This front half of a toy robot's head carries the face. Positions in mm: x rearward from the wheel axis, y sideways, z above the floor. The head is 88 wide, from z 64 to 130. The rear shell meets it at x -2, and at x -17 above about z 115, with a lip reaching 1.1 ahead. Its 2.2 mm screws arrive at y ±25, z 108, and at y ±26.5, z 76.5, where they clamp neck lugs ending at x -4. The face plate, 77.2 × 59.2, has its back at x -28 and four hooks, 5 wide, at y ±20, latching at x -19.2. Eye lenses with 5 × 0.8 collars, and 3 mm LEDs with flanges at x -22, sit at y ±24, z 96.7. The neck below is 44 wide. Hands press 50 N on the face and 70 N on the crown. Weight here tips the toy forward. 200,000 a year.

Weight ahead of the axle is unwelcome, so behind the face the walls are only 1.5 mm thick. The face plate rests on a frame of 1.6 mm, opened by a window of 40.6 × 50 mm and two side slots. What remains supports the plate nearly all round and between the openings.

ABS takes knocks and self-tapping screws, and comes coloured. A sloped bezel surrounds the plate's pocket, and four catches inside take its hooks. Each eye has a tube, 6.4 mm at its root, with a 5.2 mm seat for the lens's collar in front and a 3.2 mm bore for the LED behind, so one piece lines up both.

Four bosses take the screws in 1.8 mm pilots 10 mm deep. They are cored from the front as well, which keeps thick plastic out of them. A slotted post takes the pull of the LEDs' wires, which are 0.9 mm thick. Its slot opens to the rear, where the pull comes from, so it is only 0.8 mm wide at the mouth and 0.7 mm at the root, and grips them. At 1.1 and 1.0 mm it would leave them at least 0.1 mm of play, and only guide them.

The mould opens forward and back from the seam. Only the small slots in the cheeks need slides.

The model, in CadQuery:

```python
"""Head front."""

import cadquery as cq
from math import cos, hypot, pi, radians, sin, tan

WALL = 2
FRONT_WALL = 1.5
DRAFT = 0.7
SEAM = -2  # where the front and rear shells meet
SEAM_GAP = 0.3
LIP, LIP_PLAY = 1.1, 0.15  # the locating lip inside each seam
REBATE = (WALL - LIP_PLAY) / 2
SEATED = 0.1
PILOT_D = 1.8
BOSS_D = 4.6
HEAD_ROWS = [
    (-32, 40.9, 64.9, 129.4, 94.5), (-17, 43.5, 64.5, 129.9, 94.5), (-2, 44, 64.1, 128.7, 92.6), (12, 43.6, 64.5, 126.4, 92.2),
    (25, 42.8, 65.3, 122.6, 91), (35, 40.4, 67.1, 117.8, 90), (41.5, 35.8, 70, 112.7, 89.3), (45.5, 28.5, 74, 106.7, 89),
    (47.3, 19, 79, 100, 89), (48, 8, 85, 93, 89),
]
QUARTER = [(1, 0), (0.99, 0.27), (0.96, 0.52), (0.89, 0.76), (0.74, 0.91), (0.42, 0.98), (0, 1)]
WINDOW = (38.9, 67.4, 127.2, 94.5)  # half width, bottom, top, widest line
BEZEL_X, BEZEL_LAND, BEZEL_SLOPE = -30.3, 0.7, 0.8
CROWN_SEAM, STEP_Z, STEP_RISE, STEP_R = -17, 113.8, 1.8, 3
EAR_Z, EAR_D, EAR_PROUD = 92, 29, 0.3
CHEEK_SLOT, CHEEK_SLOT_SIZE = (-11.5, 71.4), (7, 2.2, 0.5)
HEAD_SCREWS = [(26.5, 76.5), (25, 108)]  # y, z: the lower pair passes the neck's lugs
NECK_PLAY = 0.4
FACE_X = -29.1
FACE_T = 1.1
FACE_PLAY = 0.3
DECK_X, DECK_T = FACE_X + FACE_T, 1.6  # the frame behind the visor
DECK_WINDOWS = [(0, 40.6, 50, 8), (32, 6.4, 30, 3), (-32, 6.4, 30, 3)]  # y, width, height, corner
HOOK_Y = 20
HOOK_W = 5
CATCH_X = -19.2
EYE_Y = 24
EYE_Z = 96.7
EYE_COLLAR_D, EYE_COLLAR_T, EYE_TUBE_D = 5, 0.8, 6.4
LED_X = -22
LED_D = 3
COMB, COMB_SIZE, COMB_SLOT = (-19, -24, 115), (3, 3.6), (0.7, 4.2)  # the slotted post that takes the pull of the eyes' leads; its slot, 0.7 wide at the root, grips their 0.9
AXLE_Z = 28
DRUM_R = 25.3
BODY_HALF = 31.5
BODY_RIBS = [
    ((-2, 80), (-2, 80, 21.8), 22.2), ((-12, 76), (-10, 75, 21.4), 22.4), ((-20, 61), (-18, 59.5, 19.5), 24.5), ((-25.5, 48), (-24.2, 47, 19), 27),
    ((-28.8, 38), (-28.4, 37.4, 19), 28), ((-29.4, 28.5), (-29.4, 28, 19), 28), ((-26.8, 19.5), (-27.4, 19.5, 19), 28), ((-21.5, 11.8), (-22.6, 12, 18), 28),
    ((-14.5, 7.6), (-16, 7.2, 17), 28), ((-8.3, 6.3), (-9.2, 5.4, 17), 28), ((-2, 5.9), (-2, 4.9, 17), 28), ((6, 6.3), (6, 5.5, 17), 28),
    ((18, 7), (16, 7, 19), 28), ((32, 9.5), (27, 11.5, 21.5), 27), ((39.5, 20), (35, 21, 22.5), 26), ((41, 34), (39, 34, 22.3), 25.5),
    ((40.5, 52), (40, 51, 21.4), 23.8), ((39.5, 78), (39, 76, 20.8), 22.6), ((28, 80), (27, 80, 21.3), 22.3), ((10, 80), (10, 80, 21.6), 22.2),
]
LUG_T = 2


def slab(x0, x1, y0, y1, z0, z1):
    return cq.Workplane("XY", origin=(x0, y0, z0)).box(x1 - x0, y1 - y0, z1 - z0, centered=False)


def facing(start, end):
    """A plane at start that faces end; its width runs along y if it faces along x, and else along x."""
    way = cq.Vector(end) - cq.Vector(start)
    return cq.Plane(start, (0, 1, 0) if abs(way.x) > 1e-6 else (1, 0, 0), way), way.Length


def post(start, end, d, draft=DRAFT):
    """A boss, pin or hole of diameter d at start, which narrows toward end by its draft."""
    plane, length = facing(start, end)
    if draft:
        solid = cq.Solid.makeCone(d / 2, d / 2 - length * tan(radians(draft)), length)
    else:
        solid = cq.Solid.makeCylinder(d / 2, length)
    return cq.Workplane(obj=solid.moved(plane.location))


def bar(start, end, width, height, r=0, draft=DRAFT):
    """A rib, pad or pocket of that section at start, which narrows toward end by its draft."""
    plane, length = facing(start, end)
    sections = []
    for inset in (0, length * tan(radians(draft))):
        section = cq.Sketch().rect(width - 2 * inset, height - 2 * inset)
        if r:
            section = section.vertices().fillet(r - inset)
        sections.append(section)
    near, far = sections
    return cq.Workplane(plane).placeSketch(near, far.moved(cq.Location((0, 0, length)))).loft(ruled=True)


def both(shape):
    return shape.mirror("XZ", union=True)


def closed(points):
    return cq.Wire.assembleEdges([cq.Edge.makeSpline(points, periodic=True, parameters=list(range(len(points) + 1)))])


def outline(x, half, z0, z1, mid, grown=0):
    """The points of the crowned outline across x, from the bottom on."""
    upper = QUARTER + [(-u, v) for u, v in QUARTER[-2::-1]]
    ring = [cq.Vector(x, (half + grown) * u, mid + v * (grown + (z1 - mid if v > 0 else mid - z0))) for u, v in upper + [(u, -v) for u, v in upper[-2:0:-1]]]
    return ring[18:] + ring[:18]


def crowned(size, x0, grown0, x1, grown1):
    return cq.Workplane(obj=cq.Solid.makeLoft([closed(outline(x0, *size, grown0)), closed(outline(x1, *size, grown1))], True))


def even(rows, count):
    """Rows at even steps, on curves that pass through the given ones and never overshoot them."""
    steps = [hypot(b[0] - a[0], b[1] - a[1]) for a, b in zip(rows, rows[1:])]
    rates = [[(v - u) / h for u, v in zip(a, b)] for a, b, h in zip(rows, rows[1:], steps)]
    slopes = [rates[0], *([2 * p * q / (p + q) if p * q > 0 else 0 for p, q in zip(a, b)] for a, b in zip(rates, rates[1:])), rates[-1]]
    out = []
    for i in range(count):
        s, k = i * sum(steps) / (count - 1), 0
        while k < len(steps) - 1 and s > steps[k]:
            s, k = s - steps[k], k + 1
        t, h = s / steps[k], steps[k]
        out.append([(1 + 2 * t) * (1 - t) ** 2 * a + t * (1 - t) ** 2 * h * p + t * t * (3 - 2 * t) * b + t * t * (t - 1) * h * q
                    for a, b, p, q in zip(rows[k], rows[k + 1], slopes[k], slopes[k + 1])])
    return out


def eased(guide):
    """Two points of a smooth curve for each inner corner of a guide polygon."""
    return [p for a, b, c, d in zip(guide, guide[1:], guide[2:], guide[3:]) for p in ((a + b * 4 + c) / 6, (a + b * 23 + c * 23 + d) / 48)]


def lofted(rings, depth, axis):
    """The solid through rings of points, sunk by depth all round, with flat ends across axis."""
    wires = []
    for j, ring in enumerate(rings):
        before, after = rings[max(j - 1, 0)], rings[min(j + 1, len(rings) - 1)]
        sunk = [p - (ring[(i + 1) % len(ring)] - ring[i - 1]).cross(after[i] - before[i]).normalized() * depth for i, p in enumerate(ring)]
        if j in (0, len(rings) - 1):
            level = sum(p.dot(axis) for p in sunk) / len(sunk)
            sunk = [p + axis * (level - p.dot(axis)) for p in sunk]
        wires.append(closed(sunk))
    return cq.Workplane(obj=cq.Solid.makeLoft(wires))


def head_skin(depth=0):
    return lofted([outline(*row) for row in even(HEAD_ROWS, 22)], depth, cq.Vector(1, 0, 0))


def body_skin(depth=0):
    ribs, step = [], 2 * pi / len(BODY_RIBS)
    for k, ((x0, z0), (x1, z1, half), root) in enumerate(BODY_RIBS):
        middle, shoulder = cq.Vector(x0, 0, z0), cq.Vector(x1, 0, z1)
        drum = cq.Vector(SEAM, 0, AXLE_Z) + cq.Vector(-sin(k * step), 0, cos(k * step)) * (DRUM_R * 3 / (2 + cos(step)))
        crest = middle * 0.85 + shoulder * 0.15
        guide = [(crest, -0.6 * half), (middle, 0), (crest, 0.6 * half), (shoulder, half), (drum * 0.7 + shoulder * 0.3, (half + root) / 2), (drum, root),
                 *((drum, BODY_HALF + beyond) for beyond in (-1, 2, 5, 8))]
        right = eased([p + cq.Vector(0, y, 0) for p, y in guide])[:-1]
        ribs.append(right[::-1] + [cq.Vector(p.x, -p.y, p.z) for p in right[1:]])
    return lofted([eased([*ring[-2:], *ring, ring[0]]) for ring in zip(*ribs)], depth, cq.Vector(0, 1, 0))


def sunk(skin, tool, shift):
    """What a tool takes from a skin, down to where the shifted skin lies."""
    return tool.cut(skin.translate(shift))


def raised(skin, tool, shift):
    return tool.intersect(skin.translate(shift))


def pilot(start, end):
    return post(start, end, PILOT_D, 0.55)


def behind_seam(ahead=0):
    """All that lies behind the head's stepped seam, and so far ahead of it."""
    crown = (CROWN_SEAM - ahead, STEP_Z + STEP_RISE - ahead)
    front = (SEAM - ahead, STEP_Z - ahead)
    return (
        cq.Workplane("XZ", origin=(0, 90, 0))
        .polyline([(SEAM - ahead, 20), (90, 20), (90, 170), (CROWN_SEAM - ahead, 170), crown, front])
        .close()
        .extrude(180)
        .edges(cq.selectors.NearestToPointSelector((crown[0], 0, crown[1])))
        .fillet(STEP_R + ahead)
        .edges(cq.selectors.NearestToPointSelector((front[0], 0, front[1])))
        .fillet(STEP_R - ahead)
    )


def head_outside(skin):
    head = skin
    for side in (-1, 1):
        head = head.union(raised(skin, post((SEAM, side * 30, EAR_Z), (SEAM, side * 50, EAR_Z), EAR_D, 0), (0, side * EAR_PROUD, 0)))
    return head


def neck_opening():
    level = HEAD_ROWS[1][2]
    section = body_skin(-NECK_PLAY).intersect(slab(-50, 60, -40, 40, level, 90)).faces("<Z").val()
    return cq.Workplane(obj=cq.Solid.extrudeLinear(section.translate(cq.Vector(0, 0, -4)), cq.Vector(0, 0, 14)))


def hook_planes():
    """Where each hook of the visor runs: x points outward from the catch's edge, z to the rear."""
    edge = closed(outline(0, *WINDOW, -FACE_PLAY)).Edges()[0]
    planes = []
    # Halve each quarter of the outline, from its middle line to its widest point, down to the hook's y
    for inner, outer in ((0, 6), (12, 6), (12, 18), (24, 18)):
        for _ in range(40):
            middle = (inner + outer) / 2
            if abs(edge.positionAt(middle, mode="parameter").y) < HOOK_Y:
                inner = middle
            else:
                outer = middle
        outward = edge.tangentAt(inner, mode="parameter").cross(cq.Vector(1, 0, 0))
        planes.append(cq.Plane(edge.positionAt(inner, mode="parameter"), outward, (1, 0, 0)))
    return planes


HEAD_JOINTS = [(*HEAD_SCREWS[0], SEAM - LUG_T), (*HEAD_SCREWS[1], SEAM)]  # y, z, end of the boss


def cheek_slot(side):
    (x, z), (length, width, _) = CHEEK_SLOT, CHEEK_SLOT_SIZE
    return cq.Workplane("XZ", origin=(x, side * 34, z)).slot2D(length, width).extrude(-side * 36)


deck_back = DECK_X + DECK_T
skin = head_skin()
shell = (
    head_outside(skin)
    .cut(behind_seam(SEAM_GAP))
    .cut(head_skin(REBATE).intersect(behind_seam(LIP + 0.2)))
    .cut(head_skin(FRONT_WALL).intersect(slab(deck_back, 10, -50, 50, 50, 140)))
)

# Chamfered bezel, and the pocket for the visor
bezel = crowned(WINDOW, BEZEL_X, BEZEL_LAND, BEZEL_X + 7, BEZEL_LAND + 7 * BEZEL_SLOPE)
shell = shell.cut(slab(-40, BEZEL_X + 6, -50, 50, 50, 140).cut(bezel))
shell = shell.cut(crowned(WINDOW, BEZEL_X - 1, 0.02, DECK_X, -0.08))
for y, *size in DECK_WINDOWS:
    shell = shell.cut(bar((deck_back, y, EYE_Z), (DECK_X, y, EYE_Z), *size))

# Catches for the visor's hooks
catch_skin = head_skin(WALL / 2)
catch = bar((1.5, 0, deck_back - 0.5), (1.5, 0, CATCH_X - SEATED), 4, HOOK_W + 3).val()
catch_pocket = bar((-1.05, 0, CATCH_X + 0.1), (-1.05, 0, DECK_X - 0.1), 2.2, HOOK_W + 0.8).val()
hooks = hook_planes()
for plane in hooks:
    shell = shell.union(catch_skin.intersect(cq.Workplane(obj=catch.moved(plane.location))))
for plane in hooks:
    shell = shell.cut(cq.Workplane(obj=catch_pocket.moved(plane.location)))

# Bosses for the rear shell
for y, z, end in HEAD_JOINTS:
    shell = (
        shell.union(both(post((end, y, z), (deck_back - 0.5, y, z), BOSS_D, -DRAFT)))
        .cut(both(pilot((end, y, z), (end - 10, y, z))))
        .cut(both(post((DECK_X, y, z), (end - 11.2, y, z), 2.6)))
    )

# A tube for each LED, and a seat for its lens's collar
shell = (
    shell.union(both(post((deck_back, EYE_Y, EYE_Z), (LED_X, EYE_Y, EYE_Z), EYE_TUBE_D)))
    .cut(both(post((DECK_X, EYE_Y, EYE_Z), (DECK_X + EYE_COLLAR_T + SEATED, EYE_Y, EYE_Z), EYE_COLLAR_D + 2 * SEATED, 0)))
    .cut(both(post((LED_X, EYE_Y, EYE_Z), (DECK_X, EYE_Y, EYE_Z), LED_D + 2 * SEATED, 0.55)))
)
(x, y, z), (slot_w, slot_depth) = COMB, COMB_SLOT
comb = bar(COMB, (deck_back - 0.5, y, z), *COMB_SIZE, 0, -DRAFT).cut(bar(COMB, (x - slot_depth, y, z), 6, slot_w + 0.1))
shell = shell.union(comb)

# A small slot in each cheek
for side in (-1, 1):
    shell = shell.cut(sunk(skin, cheek_slot(side), (0, -side * CHEEK_SLOT_SIZE[2], 0)))
shell = shell.cut(neck_opening())

result = shell
```
